- Removable near side of a robot arm's elbow fork; carries the elbow's idle bearing.
- Datum: shoulder axis and arm's middle plane; x across, z toward the elbow, depth outward.
- Arm: joint face at depth 47, above z = 179. M8 threads at (x, z) = (9, 196), (−61, 196), (18, 313), (−60, 294); 6 mm dowel at (−60, 222).
- Elbow axis at z = 455. Bearing 80 × 100 × 10 from depth 69.5; seal 85 × 105 × 6 from 63.3.
- The turning elbow reaches depth 61.5.
- A harness enters by a 44 × 66 mm window at (−26, 250) and leaves at the elbow axis.
- Cover above z = 362, seam at depth 93, M3 screws at (0, 513), (±56.5, 467.5), (49, 413), (−62, 413), (34, 368), (−63.5, 368).
- Cable clamp and earth lead: M4 at (6, 385) and (20, 385).
- Radial load up to 2.8 kN; IP67.
- 400 yearly.

This part is half bearing support and half cable duct, with a skin that runs on from the arm. A sand casting in A356-T6 gives that shape from a pattern, and a core makes the duct. The outer wall is 5 mm.

The fork face stands at 62.3 mm, 0.8 mm clear of the elbow. From there one stepped bore takes both bought parts: 105 mm wide and 7 mm deep for the seal, which stops on the step, then 100 mm for the bearing. The bearing's outer ring can slide in its seat, so it takes no thrust.

The bearing also centres the cheek before the bolts are tightened. The dowel therefore gets a slot that points at the elbow axis. It sets the angle and can't pull the bearing aside.

The bolts stand 98 to 117 mm apart along the arm, to resist the load's leverage. Their heads sit in pockets that open to the side.

CAD program (FreeCAD, mm):

```python
"""Arm cheek. The brief's depth runs along -y."""

import FreeCAD as App
import Part
from FreeCAD import Vector
import math

PITCH = {2: 0.4, 2.5: 0.45, 3: 0.5, 4: 0.7, 5: 0.8, 6: 1, 8: 1.25}
CLEAR = {2.5: 2.9, 3: 3.4, 4: 4.5, 5: 5.5, 6: 6.6, 8: 9}
LEAD_IN = 0.5
EASY = 0.1


def to_near(x, y, z):
    return App.Placement(Vector(x, y, z), App.Rotation(Vector(1, 0, 0), 90))


def to_far(x, y, z):
    return App.Placement(Vector(x, y, z), App.Rotation(Vector(1, 0, 0), -90))


def shift(x, y, z=0, angle=0):
    return App.Placement(Vector(x, y, z), App.Rotation(Vector(0, 0, 1), angle))


def up(z):
    return shift(0, 0, z)


def dowel_toward(y, spot, axis):
    return to_near(spot[0], y, spot[1]) * shift(0, 0, 0, math.degrees(math.atan2(axis[1] - spot[1], axis[0] - spot[0])))


class Screws:
    """Screws whose heads bear on the plane of place. grip: from there to the tapped piece."""

    def __init__(self, place, spots, d, length, grip):
        self.place = place
        self.spots = spots
        self.d = d
        self.length = length
        self.grip = grip

    def seats(self):
        return [self.place * shift(x, y) for x, y in self.spots]

    def holes(self):
        return [rod(seat, CLEAR[self.d], -self.grip - 0.1, 0.1) for seat in self.seats()]

    def tapped(self):
        r, core, top = self.d / 2, (self.d - PITCH[self.d]) / 2, -self.grip
        tap_depth = self.length - self.grip + 2.5 * PITCH[self.d]
        drill_depth = tap_depth + 1.7 * PITCH[self.d]
        hole = turned([(0, top + 0.1), (r, top + 0.1), (r, top - tap_depth), (core, top - tap_depth), (core, top - drill_depth), (0, top - drill_depth)])
        return [hole.transformed(seat.toMatrix()) for seat in self.seats()]


def bore(place, steps, above=0.1):
    """A stepped bore below the plane of place: (diameter, depth) from the mouth inward, each step with a lead-in."""
    mouth, top = steps[0][0] / 2 + LEAD_IN, 0
    profile = [(0, above), (mouth, above)]
    for d, depth in steps:
        profile += [(d / 2 + LEAD_IN, -top), (d / 2, -top - LEAD_IN), (d / 2, -depth)]
        top = depth
    return turned([*profile, (0, -top)]).transformed(place.toMatrix())


ARM_LENGTH = 455
J3_OUTER = 100
J3_SEAL = (63.3, 6)  # from, width
J3_SEAL_OUTER = 105
CLIP_WALL = 2
CLIP_TAB = 1.6
CLIP_ARM = 7
CLIP_THREAD = 4
SMALL_CLIP = 18
LOCK_WASHER = (4.3, 8, 0.5)
TAG_THICK = 1
CHEEK_GAP = 0.3
DOWEL, DOWEL_LENGTH, DOWEL_SLOT = 6, 16, 2
ARM_ROWS = [
    (15, -81, 79, 54, 54, 0.6, 3, 9, 6), (45, -80, 72, 54, 53, 0.6, 3, 9, 6), (80, -78, 55.5, 53.5, 52, 0.6, 3, 9, 6),
    (118, -76, 39, 54, 54, 0.6, 3.3, 9, 6), (160, -74.5, 27, 57, 59, 0.6, 3.6, 9.5, 6), (203, -74, 22, 63, 67, 0.6, 4, 10, 6),
    (242, -74, 21.5, 71.5, 76.5, 0.6, 4.3, 10.5, 6), (275, -74.5, 25.5, 81, 85.5, 0.7, 4.6, 11, 6), (310, -75, 32.5, 91, 95, 0.8, 5, 11.5, 6.5),
    (362, -75, 45.5, 101, 105, 1, 5.5, 12.5, 7), (413, -73, 61.5, 103.5, 107, 1.2, 5.5, 13, 7.5), (440, -71, 68.3, 103.5, 107, 1.2, 5.5, 13, 7.5),
    (ARM_LENGTH, -70, 70, 103.5, 107, 1.2, 5.5, 13, 7.5)]
ARM_WALL = 6
ARM_FORK_HALF = 62.3
SADDLE = [(75, 274, 303), (33, 301, 329), (12, 311, 338), (-15, 313, 333), (-50, 299, 317), (-95, 272, 293)]  # x, height in the middle and 45 aside
ARM_JOINT, ARM_STEP, ARM_SEAM, ARM_COVER_FOOT = -47, 179, -93, 362
ARM_WINDOW = -26, 250, 44, 66  # x, z, width, height
ARM_HUB = 79
BOLT_POCKET, BOLT_NOTCHES = 20, (0, 180)
ARM_CHEEK_BORE = [(J3_SEAL_OUTER, sum(J3_SEAL) - ARM_FORK_HALF), (J3_OUTER, 19)]
ARM_DOWEL = dowel_toward(ARM_JOINT, (-60, 222), (0, ARM_LENGTH))
ARM_CLIP = to_near(-12 + SMALL_CLIP / 2 + CLIP_WALL + CLIP_ARM, -73.5, 385)
ARM_NOTCHES = [90, 10, 170, -15, 180, -18, 180]


def clip_screw(place, length):
    return Screws(place * up(CLIP_TAB), [(0, 0)], CLIP_THREAD, length, CLIP_TAB)


def earth_screw(place):
    grip = TAG_THICK + LOCK_WASHER[2]
    return Screws(place * up(grip), [(0, 0)], 4, 8, grip)


ARM_EARTH = earth_screw(ARM_CLIP * shift(14, 0, 0, -110))
ARM_LOW_BOLTS = Screws(to_near(0, -55.5, 0), [(9, 196), (-61, 196)], 8, 20, 55.5 + ARM_JOINT)
ARM_HIGH_BOLTS = Screws(to_near(0, -70, 0), [(18, 313), (-60, 294)], 8, 35, 70 + ARM_JOINT)
ARM_CLIP_SCREW = clip_screw(ARM_CLIP, 6)
ARM_COVER_SCREWS = Screws(to_near(0, -96.5, 0), [(0, 513), (56.5, 467.5), (-56.5, 467.5), (49, 413), (-62, 413), (34, 368), (-63.5, 368)], 3, 10, 96.5 + ARM_SEAM)


def rod(place, d, low, high):
    return Part.makeCylinder(d / 2, high - low, Vector(0, 0, low)).transformed(place.toMatrix())


def slab(x=(-700, 700), y=(-700, 700), z=(-700, 700)):
    return Part.makeBox(x[1] - x[0], y[1] - y[0], z[1] - z[0], Vector(x[0], y[0], z[0]))


def prism(place, outline, low, high):
    return outline.translated(Vector(0, 0, low)).extrude(Vector(0, 0, high - low)).transformed(place.toMatrix())


def rounded(centres, radius):
    """A slot round two centres, or a rectangle with its corners rounded about four, counterclockwise from the lower left."""
    turn = 360 / len(centres)
    arcs = [Part.makeCircle(radius, Vector(x, y, 0), Vector(0, 0, 1), 270 + turn * (k - 1), 270 + turn * k) for k, (x, y) in enumerate(centres)]
    edges = []
    for arc, following in zip(arcs, arcs[1:] + arcs[:1]):
        edges += [arc, Part.makeLine(arc.valueAt(arc.LastParameter), following.valueAt(following.FirstParameter))]
    return Part.Face(Part.Wire(edges))


def window(x, y, width, height, radius):
    return rounded([(x + i * (width / 2 - radius), y + j * (height / 2 - radius)) for i, j in ((-1, -1), (1, -1), (1, 1), (-1, 1))], radius)


def turned(profile):
    """A profile of (r, z) revolved about z."""
    points = [Vector(r, 0, z) for r, z in profile]
    return Part.Face(Part.makePolygon(points + points[:1])).revolve(Vector(0, 0, 0), Vector(0, 0, 1), 360)


def notches(screws, ways, width, height=45):
    """A pocket over each head that opens to the side."""
    outline = rounded([(0, 0), (width, 0)], width / 2)
    return [prism(seat * shift(0, 0, 0, way), outline, 0, height) for seat, way in zip(screws.seats(), ways)]


def bow(p, q, a, b):
    """The poles of an arc from p, heading a, to q, heading b."""
    reach = math.dist(p, q) / 3 / math.cos((b - a) / 4) ** 2
    return [p, (p[0] + reach * math.cos(a), p[1] + reach * math.sin(a)), (q[0] - reach * math.cos(b), q[1] - reach * math.sin(b)), q]


def quarter(r, half, crown, bulge, corner_x, corner_y):
    """Face, corner and side of a quarter section. The face leaves the parting line flat from a crease."""
    face, side = math.atan2(bulge, half - corner_y), 2 * math.atan2(crown, r - corner_x)
    points = [(r, 0), (r - bulge, half - corner_y), (r - corner_x, half - crown), (0, half)]
    ways = [math.pi / 2 + face, math.pi / 2 + face, math.pi - side, math.pi]
    return [bow(*points[k:k + 2], *ways[k:k + 2]) for k in range(3)]


def flipped(arcs, i, j):
    """Arcs mirrored by the signs i and j, in reverse order."""
    return [[(i * x, j * y) for x, y in poles[::-1]] for poles in arcs[::-1]]


def bezier(poles, x, z):
    curve = Part.BezierCurve()
    curve.setPoles([Vector(x + u, v, z) for u, v in poles])
    return curve.toShape()


def cross_section(row):
    at, back, front, near, far, crown = row[:6]
    r = (front - back) / 2
    halves = []
    for half, corner in ((far, row[6:9]), (near, row[9:])):
        arcs = quarter(r, half, crown, *corner)
        halves.append(arcs + flipped(arcs, -1, 1))
    return Part.Wire([bezier(poles, back + r, at) for poles in halves[0] + flipped(halves[1], 1, -1)])


def even(rows, count):
    """Rows at even steps, on curves that pass through the given ones and never overshoot them."""
    rows = [(*r, *r[6:]) if len(r) == 9 else r for r in rows]
    steps = [math.hypot(b[0] - a[0], max(abs(v - u) for u, v in zip(a[1:5], b[1:5]))) for a, b in zip(rows, rows[1:])]
    rates = [[(v - u) / h for u, v in zip(a, b)] for a, b, h in zip(rows, rows[1:], steps)]
    slopes = [rates[0], *([2 * p * q / (p + q) if p * q > 0 else 0 for p, q in zip(a, b)] for a, b in zip(rates, rates[1:])), rates[-1]]
    out = []
    for i in range(count):
        s, k = i * sum(steps) / (count - 1), 0
        while k < len(steps) - 1 and s > steps[k]:
            s, k = s - steps[k], k + 1
        t, h = s / steps[k], steps[k]
        out.append([(1 + 2 * t) * (1 - t) ** 2 * a + t * (1 - t) ** 2 * h * p + t * t * (3 - 2 * t) * b + t * t * (t - 1) * h * q for a, b, p, q in zip(rows[k], rows[k + 1], slopes[k], slopes[k + 1])])
    return out


def inside(rows, wall):
    """The rows of the room behind a wall."""
    out = []
    for k, row in enumerate(rows):
        a, b = rows[max(k - 1, 0)], rows[k + 1] if k + 1 < len(rows) else None
        back, front, near, far = (wall * min(math.hypot(1, (b[i] - a[i]) / (b[0] - a[0])), 1.5) if b else wall for i in range(1, 5))
        crown = row[5] * (1 - 2 * wall / (row[2] - row[1]))
        corners = [v for bulge, x, y in (row[6:9], row[9:]) for v in (bulge * (1 - wall / row[3]), max(x - 0.6 * wall, bulge + 2.5), max(y - 0.6 * wall, crown + 2.5))]
        out.append((row[0], row[1] + back, row[2] - front, row[3] - near, row[4] - far, crown, *corners))
    return out


def sculpt(rows, count, wall):
    """A skin lofted through rows and closed by a barrel about y at the last one; with wall, the room inside it."""
    rows = inside(even(rows, count), wall) if wall else even(rows, count)
    at, back, front, near, far, crown = rows[-1][:6]
    r, middle = (front - back) / 2, (back + front) / 2
    far_edges = [bezier(poles, middle, at) for poles in quarter(r, far, crown, *rows[-1][6:9])]
    near_edges = [bezier(poles, middle, at) for poles in flipped(quarter(r, near, crown, *rows[-1][9:]), 1, -1)] if False else [
        bezier(poles, middle, at) for poles in flipped(quarter(r, near, crown, *rows[-1][6:9]), 1, -1)]
    spine = Part.makeLine(Vector(middle, far, at), Vector(middle, -near, at))
    end = Part.Face(Part.Wire([*far_edges, spine, *near_edges]))
    skin = Part.makeLoft([cross_section(row) for row in rows], True, False, False, 8)
    barrel = end.revolve(Vector(middle, 0, at), Vector(0, -1, 0), 180)
    return skin.fuse(barrel).removeSplitter()


def arm_skin(wall=0.0):
    return sculpt(ARM_ROWS, 20, wall)


def dowel_slot(pin, play=2 * EASY):
    outline = rounded([(-DOWEL_SLOT / 2, 0), (DOWEL_SLOT / 2, 0)], (DOWEL + play) / 2)
    return prism(pin, outline, 0, DOWEL_LENGTH / 2 + 1)


def arm_gap(wall=0.0):
    """The gap between the arm's cheeks, over a saddle that the elbow clears at both ends of its travel."""
    sections = []
    for x, middle, aside in SADDLE:
        half = [(45 + wall * 0.7, aside - wall * 0.8), (63 + wall, 368 - wall * 0.3), (70 + wall, 420)]
        points = [Vector(x, y, z) for y, z in [*((-y, z) for y, z in half[::-1]), (0, middle - wall * 1.15), *half]]
        bowl = Part.BSplineCurve()
        bowl.interpolate(Points=points, Parameters=[-3.6, -2.2, -1.2, 0, 1.2, 2.2, 3.6])
        rim = Part.makePolygon([points[-1], Vector(x, 70 + wall, 560), Vector(x, -70 - wall, 560), points[0]])
        sections.append(Part.Wire([bowl.toShape(), *rim.Edges]))
    gap = Part.makeLoft(sections, True, False, False, 8)
    return gap.common(slab(y=(-ARM_FORK_HALF - wall, ARM_FORK_HALF + wall)))


def arm_bosses():
    """Metal round the bolts and the dowel of the removable cheek, out to the nearest wall."""
    spots = ARM_LOW_BOLTS.spots + ARM_HIGH_BOLTS.spots + [(ARM_DOWEL.Base.x, ARM_DOWEL.Base.z)]
    return [prism(to_near(0, ARM_JOINT, 0), window(x + math.copysign(10, x - ARM_WINDOW[0]), z, 20 + d, d, d / 2 - 0.5), -deep, high)
            for (x, z), d, deep, high in zip(spots, (19, 19, 19, 19, 14), (21, 21, 21, 21, 13), (60, 60, 60, 60, 40))]


def arm_cheek_room():
    """The harness's way from the arm up to the elbow's axis"""
    room = arm_skin(ARM_WALL - 1)
    room = room.common(slab(y=(-200, ARM_JOINT - ARM_WALL), z=(ARM_WINDOW[1] - ARM_WINDOW[3] / 2 + 3, 600)))
    room = room.cut(arm_gap(ARM_WALL))
    room = room.cut(arm_bosses() + [boss.translated(Vector(0, 5, 0)) for boss in notches(ARM_HIGH_BOLTS, BOLT_NOTCHES, BOLT_POCKET + 9, 50)])
    hub = rod(to_near(0, 0, ARM_LENGTH), 150, 50, ARM_HUB).common(slab(z=(ARM_LENGTH - 56, 600)))
    room = room.cut([slab(y=(-200, ARM_SEAM + 5), z=(ARM_COVER_FOOT - 5, ARM_COVER_FOOT + 6)), hub])
    room = room.cut([boss.translated(Vector(0, 40, 0)) for boss in notches(ARM_COVER_SCREWS, ARM_NOTCHES, 11, 60)] + [prism(ARM_CLIP, window(-4, 6, 48, 26, 5), -15, 0)])
    return room.fuse(prism(to_near(0, ARM_JOINT, 0), window(*ARM_WINDOW, 12), -3, ARM_WALL + 2)).removeSplitter()


cheek = arm_skin()
cheek = cheek.common(slab(y=(-200, ARM_JOINT), z=(ARM_STEP + CHEEK_GAP, 600)))
cheek = cheek.cut(slab(y=(-200, ARM_SEAM), z=(ARM_COVER_FOOT, 600)))
cheek = cheek.cut(arm_gap())
cheek = cheek.cut(arm_cheek_room())
cheek = cheek.cut([bore(to_far(0, -ARM_FORK_HALF, ARM_LENGTH), ARM_CHEEK_BORE)] + notches(ARM_LOW_BOLTS, BOLT_NOTCHES, BOLT_POCKET) + notches(ARM_HIGH_BOLTS, BOLT_NOTCHES, BOLT_POCKET))
cheek = cheek.cut(Part.makeCone(J3_OUTER / 2 - LEAD_IN, J3_OUTER / 2 + LEAD_IN + 0.1, 2 * LEAD_IN + 0.1, Vector(0, -ARM_HUB + 2 * LEAD_IN, ARM_LENGTH), Vector(0, -1, 0)))
cheek = cheek.cut(ARM_LOW_BOLTS.holes() + ARM_HIGH_BOLTS.holes() + ARM_COVER_SCREWS.tapped() + ARM_CLIP_SCREW.tapped() + ARM_EARTH.tapped() + [dowel_slot(ARM_DOWEL)])

result = cheek.removeSplitter()
Part.show(result)
```
